Cover wanted for the hub of a robot's link arm. The hub has a 308 mm round opening, and cable conduits pass in front of it; they must not fall in or rub on the casting's edge.

Datum is the hub's axis, on its flat outer face. The face is solid from the opening out to 428 mm across in its lower part, and to 400 mm in its upper part. It has three M6 threads at 166 mm radius: one straight below the axis and one 60° to each side of that. The upper part of the face lies inside the arm's hollow, which is about 386 mm wide at axis height, and no driver gets in there. On the left, seen from in front, a clevis of the casting stands 8 mm in front of the face; it begins 150 mm from the axis and reaches 70 mm above and below axis height. An earth terminal on the face needs everything beyond 200 mm radius left free.

The cover sees only the push of a conduit or a hand. Indoor use, five pieces a year.

A flat disc does this job, laser-cut from 3 mm 5052 aluminium. It is 352 mm across, so it laps the face by 22 mm all round the opening. It stays 24 mm inside the earth terminal's zone and 17 mm clear of the hollow's walls on each side. Its left edge lies up to 23 mm behind the clevis, with 5 mm between them, so the disc is slid up into place from below.

The three 6.6 mm holes lie at 166 mm radius, all in the lower half, because that is where a driver reaches. Their centres are 10 mm from the rim and 12 mm from the opening. The upper half has no screw; it rests against the face, held by the plate's own stiffness, which is enough for a conduit that leans on it.

A conduit that leans on the cover can rub on its rim, and a sharp cut edge would chafe it there as the casting's would. So the front edge is rounded to 1 mm all round after the disc is cut.

The model, in build123d:

```python
"""Hub cover."""

import math
from build123d import *

CLEAR = {2.5: 2.9, 3: 3.4, 4: 4.5, 5: 5.5, 6: 6.6, 8: 9, 10: 11, 12: 13.5, 16: 17.5, 20: 22, 24: 26}
X, Y, Z = Vector(1, 0, 0), Vector(0, 1, 0), Vector(0, 0, 1)
ABOVE = (Align.CENTER, Align.CENTER, Align.MIN)
BELOW = (Align.CENTER, Align.CENTER, Align.MAX)


def at(x, y, z, way=Z):
    """A place whose z axis points along way."""
    return Plane((x, y, z), x_dir=Y if abs(way.X) > 0.9 else X - way * way.X, z_dir=way).location


def polar(r, angle):
    return r * math.cos(math.radians(angle)), r * math.sin(math.radians(angle))


def boss(places, d, height, mode=Mode.ADD):
    with Locations(*places):
        Cylinder(d / 2, height, align=ABOVE, mode=mode)


def drill(places, d, depth):
    with Locations(*places):
        Cylinder(d / 2, depth, align=BELOW, mode=Mode.SUBTRACT)


HUB_Y = (20, -175)
HUB_COVER_D = 352
HUB_COVER_T = 3
HUB_FACE = at(0, HUB_Y[1], 0, -Y)
HUB_SCREWS = [HUB_FACE * Pos(*polar(166, a)) for a in (-30, -90, -150)]

with BuildPart() as cover:
    boss([Location()], HUB_COVER_D, HUB_COVER_T)
    fillet(cover.edges().group_by(Axis.Z)[-1], 1)  # the front edge, where conduits lean
    drill([HUB_FACE.inverse() * p * Pos(0, 0, HUB_COVER_T) for p in HUB_SCREWS], CLEAR[6], HUB_COVER_T)

result = cover.part
```
